This part closes the rear of a servo motor's housing, carries the rear bearing and houses the feedback unit. Datum: the housing's rear face, with depths rearward.

The housing is 113 square, corner radius 21, bore 100, sealed by an O-ring 97 x 1.5. Four M5 tie rods on a 92 square enter 10 mm and pull up to 6.5 kN each. The bearing, 40 x 12, floats from -5 to 7, with a wave spring behind it to 9. The feedback carrier centres in the same bore, rests at 13, and takes three M4 screws, 120° apart at radius 43, one of them straight below the axis. A cover closes the end at 61 with four M4 screws on an 89 square.

A terminal box sits 55.4 above the axis, its middle at 33. From there (along, across; rearward and, seen from the rear, rightward are positive): M4 screws at (±19.5, ±27.5), M4 earth at (-6, 27.5), 19 mm lead holes at (-13, ±13). The winding's leads come from the housing. IP64, leak tested when closed. 5,000 a year.

Most of this part is an open room with bosses on its walls and floor, which suits die casting in A380. The die parts at the housing face. The outside leans 0.7° and the hollow 1°, so the side walls grow from about 3 mm at the rim to 4.7 mm at the front wall, which is 4 mm thick.

A post in each corner serves twice: the tie rod's thread is tapped from the front and the cover screw's from the rear. With 10 mm engaged, 6.5 kN shears the M5 thread at roughly 55 MPa, which the alloy stands.

The bearing hub is 49 mm outside and bored right through at 40, so bearing, spring and carrier share one centre. Ribs tie it to the three carrier bosses. A 42 x 10 window in the front wall lets the leads through beneath the box. The top is milled flat, and two rails under it give the box screws depth. A plugged M8 port in one side serves the leak test.

CAD program (FreeCAD, mm):

```python
"""Rear shield."""

import FreeCAD as App
import Part
from FreeCAD import Vector
from math import atan2, cos, degrees, hypot, radians, sin, tan

BODY, BODY_CORNER = 113, 21
HOUSING_AT, HOUSING_LENGTH = 47, 207
REAR_AT, REAR_LENGTH = HOUSING_AT + HOUSING_LENGTH, 61
STOCK = 0.5  # on cast faces that are machined
CAST_BLEND = 1
LEAD_IN = 0.5
ROD_SQUARE = 92
ROD = 5
TAP_DRILL = {2.5: 2.05, 3: 2.5, 4: 3.3, 5: 4.2, 6: 5, 8: 6.8}
REGISTER, REGISTER_LONG, REGISTER_PLAY, REGISTER_INSIDE = 100, 7, 0.03, 94.4
GROOVE = 97.7
GROOVE_WIDE = 2
GROOVE_FROM = 2.5
REAR_BEARING_OUTSIDE = 40
SHELL_DRAFT, CORE_DRAFT, BOSS_DRAFT = 0.7, 1, 2  # the shield's sides lean to leave the die
REAR_WALL, REAR_RIM, REAR_HUB, REAR_HUB_SPAN, REAR_RIB = 4, 3, 49, (-6, 13), 3
WINDOW = (42, 10)
WINDOW_AT = 37
COVER_SQUARE, POST, RAIL, RAIL_AT = 89, 8, 8, 52
BOX_SEAT = 55.4
PORT_AT, PORT_THREAD, PORT_HEAD, PORT_FACE, PORT_BOSS, PORT_BOSS_TO = (12, -10), 8, 14.5, 56, 12, 43.5
PORT_CORE = 6
PORT_CORE_TO = 46.5
ROD_TAP_DEEP, ROD_DRILL_DEEP, M4_TAP_DEEP, M4_DRILL_DEEP = 11.5, 14, 9, 11
ROD_CORE = 3
CAP_DRAFT = 4
REAR_END = BODY - 2 * REAR_LENGTH * tan(radians(SHELL_DRAFT))
REAR_END_CORNER = BODY_CORNER - (BODY - REAR_END) / 2
EAR_RADIUS = 43
EAR_ANGLE = 30
EAR_BOSS = 9
BOX_AT = 287
BOX_SCREWS = (39, 55)
LEAD_HOLE_AT = (-13, 13)
COLLAR_HOLE = 19
EARTH_AT = (-6, BOX_SCREWS[1] / 2)
X, Y, Z = Vector(1, 0, 0), Vector(0, 1, 0), Vector(0, 0, 1)


def lean(height, angle):
    return height * tan(radians(angle))


def polar(radius, angle):
    return radius * cos(radians(angle)), radius * sin(radians(angle))


def corners(wide, high=None):
    return [(i * wide / 2, j * (high or wide) / 2) for i, j in ((1, 1), (-1, 1), (-1, -1), (1, -1))]


def around(radius, first, count):
    return [polar(radius, first + 360 * k / count) for k in range(count)]


def placed(shape, places):
    """A copy of the shape at each placement."""
    return [shape.transformed(place.toMatrix()) for place in places]


def shifts(points, z=0):
    return [App.Placement(Vector(x, y, z), App.Rotation()) for x, y in points]


def turns(first, count):
    return [App.Placement(Vector(), App.Rotation(Z, first + 360 * k / count)) for k in range(count)]


def turned(*points):
    """A solid of revolution about Z; each point is a radius and a height."""
    outline = Part.makePolygon([Vector(r, 0, z) for r, z in (*points, points[0])])
    return Part.Face(outline).revolve(Vector(), Z, 360)


def rounded(centres, radius, z):
    """A closed outline with round corners about the centres, which run counterclockwise."""
    edges = []
    for i, centre in enumerate(centres):
        before, after = centres[i - 1], centres[(i + 1) % len(centres)]
        first = degrees(atan2(centre[1] - before[1], centre[0] - before[0])) - 90
        last = degrees(atan2(after[1] - centre[1], after[0] - centre[0])) - 90
        edges.append(Part.makeCircle(radius, Vector(*centre, z), Z, first, first + (last - first) % 360))
        out = Vector(*polar(radius, last), z)
        edges.append(Part.LineSegment(Vector(*centre, 0) + out, Vector(*after, 0) + out).toShape())
    return Part.Wire(edges)


def drafted(centres, radius, root_z, tip_z, draft):
    """A block with round corners that narrows from its root to its tip."""
    tip_radius = radius - lean(abs(tip_z - root_z), draft)
    return Part.makeLoft([rounded(centres, radius, root_z), rounded(centres, tip_radius, tip_z)], True, True)


def pin(tip, tip_z, root_z, draft=BOSS_DRAFT):
    """A round boss or core pin that widens from its tip to its root."""
    return turned((0, tip_z), (tip / 2, tip_z), (tip / 2 + lean(abs(root_z - tip_z), draft), root_z), (0, root_z))


def web(start, end, wide, tip_z, root_z, draft=BOSS_DRAFT):
    """A round-ended rib between two points that widens from its tip to its root."""
    return drafted([start, end], wide / 2 + lean(abs(root_z - tip_z), draft), root_z, tip_z, draft)


def tapped(size, tap_deep, drill_deep):
    """A blind tapped hole, from z = 0 downward, ending in the drill's point."""
    core = TAP_DRILL[size] / 2
    return turned((0, 0), (size / 2, 0), (size / 2, -tap_deep), (core, -tap_deep), (core, -drill_deep), (0, -drill_deep - lean(core, 31)))


def drilled(radius, deep):
    """A plain hole, from z = 0 downward."""
    return Part.makeCylinder(radius, deep, Vector(), -Z)


def countersunk(radius, sink_radius, deep):
    """A hole with a 90 degree countersink, from z = 0 downward."""
    return drilled(radius, deep).fuse(Part.makeCone(sink_radius, 0, sink_radius, Vector(), -Z))


def register(face, way):
    """A shield's register with its O-ring groove, from the tip to the joint face; way: the side on which it stands."""
    r, tip = (REGISTER - REGISTER_PLAY) / 2, face + way * REGISTER_LONG
    near, far = face + way * GROOVE_FROM, face + way * (GROOVE_FROM + GROOVE_WIDE)
    return [(r - LEAD_IN, tip), (r, tip - way * LEAD_IN), (r, far), (GROOVE / 2, far), (GROOVE / 2, near), (r, near), (r, face)]


BEYOND = BODY  # a radius clear of every piece
RODS = corners(ROD_SQUARE)
COVER_SCREWS = corners(COVER_SQUARE)
EARS = around(EAR_RADIUS, EAR_ANGLE, 3)
BOX_SCREW_HOLES = corners(*BOX_SCREWS)
BOX_STOPS = [*BOX_SCREW_HOLES, EARTH_AT]
LEAD_HOLES = [(LEAD_HOLE_AT[0], way * LEAD_HOLE_AT[1]) for way in (1, -1)]  # power, signal
RAIL_DEEP = BOX_SEAT - RAIL_AT + RAIL / 2 + 2
REAR_BORE = [(REAR_BEARING_OUTSIDE / 2 + LEAD_IN, REAR_HUB_SPAN[0]), (REAR_BEARING_OUTSIDE / 2, REAR_HUB_SPAN[0] + LEAD_IN),
             (REAR_BEARING_OUTSIDE / 2, REAR_HUB_SPAN[1] - LEAD_IN), (REAR_BEARING_OUTSIDE / 2 + LEAD_IN, REAR_HUB_SPAN[1])]


def under_box(x, y):
    """A point of the box's foot, on the rear shield's seat."""
    return App.Placement(Vector(y, BOX_SEAT, BOX_AT + x - REAR_AT), App.Rotation(X, -90))


def on_port(out):
    return App.Placement(Vector(-out, PORT_AT[1], PORT_AT[0]), App.Rotation(Y, -90))


def feedback_room():
    """The hollow of the rear shield, which the rear die forms."""
    mouth, side = REAR_LENGTH + STOCK, REAR_END - 2 * REAR_RIM
    hub_end, corner = REAR_HUB_SPAN[1] + STOCK, hypot(*COVER_SCREWS[0])
    radius = REAR_END_CORNER - REAR_RIM
    room = drafted(corners(side - 2 * radius), radius, mouth, REAR_WALL, CORE_DRAFT)
    posts = placed(web((corner, 0), (corner + 10, 0), POST, mouth, REAR_WALL, SHELL_DRAFT), turns(45, 4))
    rails = placed(web((0, RAIL_AT), (0, RAIL_AT + 10), RAIL, mouth, REAR_WALL, SHELL_DRAFT),
                   shifts([(-BOX_SCREWS[1] / 2, 0), (BOX_SCREWS[1] / 2, 0)]))
    port = web((-PORT_BOSS_TO - PORT_BOSS / 2, PORT_AT[1]), (-BEYOND / 2 - 5, PORT_AT[1]), PORT_BOSS, PORT_AT[0] + PORT_BOSS / 2 + 1, REAR_WALL)
    hub = pin(REAR_HUB, hub_end, REAR_WALL)
    ribs = placed(web((REAR_HUB / 2 - 2, 0), (EAR_RADIUS, 0), REAR_RIB, hub_end - 2, REAR_WALL), turns(EAR_ANGLE, len(EARS)))
    ears = placed(pin(EAR_BOSS, hub_end, REAR_WALL), shifts(EARS))
    for bosses in (posts, rails, [port], [hub], ribs, ears):
        room = room.cut(bosses).removeSplitter()
    return room.makeFillet(CAST_BLEND, [e for e in room.Edges if e.CenterOfMass.z < REAR_WALL + 0.001])


def cast_rear_shield():
    """Die casting, parted at the face that meets the housing; a slide cores the port."""
    seat, tip = REAR_BEARING_OUTSIDE / 2 - STOCK, -REGISTER_LONG - STOCK
    shield = drafted(corners(BODY - 2 * BODY_CORNER), BODY_CORNER, -STOCK, REAR_LENGTH + STOCK, SHELL_DRAFT)
    shield = shield.fuse(pin(REGISTER + 1.6 * STOCK, tip, -STOCK)).removeSplitter()
    inside = Part.makeCone(REGISTER_INSIDE / 2, REGISTER_INSIDE / 2 - 0.5, -tip, Vector(0, 0, tip))
    inside = inside.makeFillet(0.8, [e for e in inside.Edges if e.CenterOfMass.z > -0.001])
    shield = shield.cut(inside)
    shield = shield.fuse(pin(REAR_HUB, REAR_HUB_SPAN[0] - STOCK, 0)).removeSplitter()
    shield = shield.cut(feedback_room())
    shield = shield.cut(turned((0, tip), (seat + 0.15, tip), (seat - 0.2, REAR_WALL / 2), (seat + 0.2, REAR_HUB_SPAN[1] + STOCK), (0, REAR_HUB_SPAN[1] + STOCK)))
    run = (WINDOW[0] - WINDOW[1]) / 2
    shield = shield.cut(web((-run, WINDOW_AT), (run, WINDOW_AT), WINDOW[1], 0, REAR_WALL, CAP_DRAFT))
    shield = shield.cut(placed(pin(ROD_CORE, ROD_TAP_DEEP, -STOCK, 2.5), shifts(RODS)))
    shield = shield.cut(placed(pin(PORT_CORE, PORT_CORE_TO, BODY / 2, 1.5), [on_port(0)]))
    return shield.removeSplitter()


tip, (hub_front, hub_end) = -REGISTER_LONG, REAR_HUB_SPAN
shield = cast_rear_shield()
shield = shield.cut(turned((0, tip - 1), (0, hub_front), (REAR_HUB / 2 + 1, hub_front), (REAR_HUB / 2 + 1, tip), *register(0, -1), (BEYOND, 0), (BEYOND, tip - 1)))
shield = shield.cut(turned((0, hub_front), *REAR_BORE, (REAR_HUB / 2 + 1, hub_end), (REAR_HUB / 2 + 1, hub_end + 1), (0, hub_end + 1)))
shield = shield.cut(placed(Part.makeCylinder(EAR_BOSS / 2 + 0.5, 1), shifts(EARS, hub_end)))
shield = shield.common(Part.makeBox(2 * BEYOND, BEYOND + BOX_SEAT, BEYOND + REAR_LENGTH, Vector(-BEYOND, -BEYOND, -BEYOND)))
shield = shield.removeSplitter()
shield = shield.cut(placed(tapped(ROD, ROD_TAP_DEEP, ROD_DRILL_DEEP), [App.Placement(Vector(x, y, 0), App.Rotation(X, 180)) for x, y in RODS]))
shield = shield.cut(placed(tapped(4, M4_TAP_DEEP, M4_DRILL_DEEP), shifts(COVER_SCREWS, REAR_LENGTH)))
shield = shield.cut(placed(drilled(2, hub_end + 1), shifts(EARS, hub_end)))
shield = shield.cut(placed(drilled(2, RAIL_DEEP), [under_box(*p) for p in BOX_STOPS]))
shield = shield.cut(placed(countersunk(COLLAR_HOLE / 2, COLLAR_HOLE / 2 + LEAD_IN, 6), [under_box(*p) for p in LEAD_HOLES]))
# a plugged port, here for the leak test of the closed motor
shield = shield.cut(placed(countersunk(PORT_THREAD / 2, PORT_HEAD / 2 + 1, PORT_FACE - PORT_BOSS_TO + 3), [on_port(PORT_FACE + 1)]))

result = shield.removeSplitter()
Part.show(result)
```
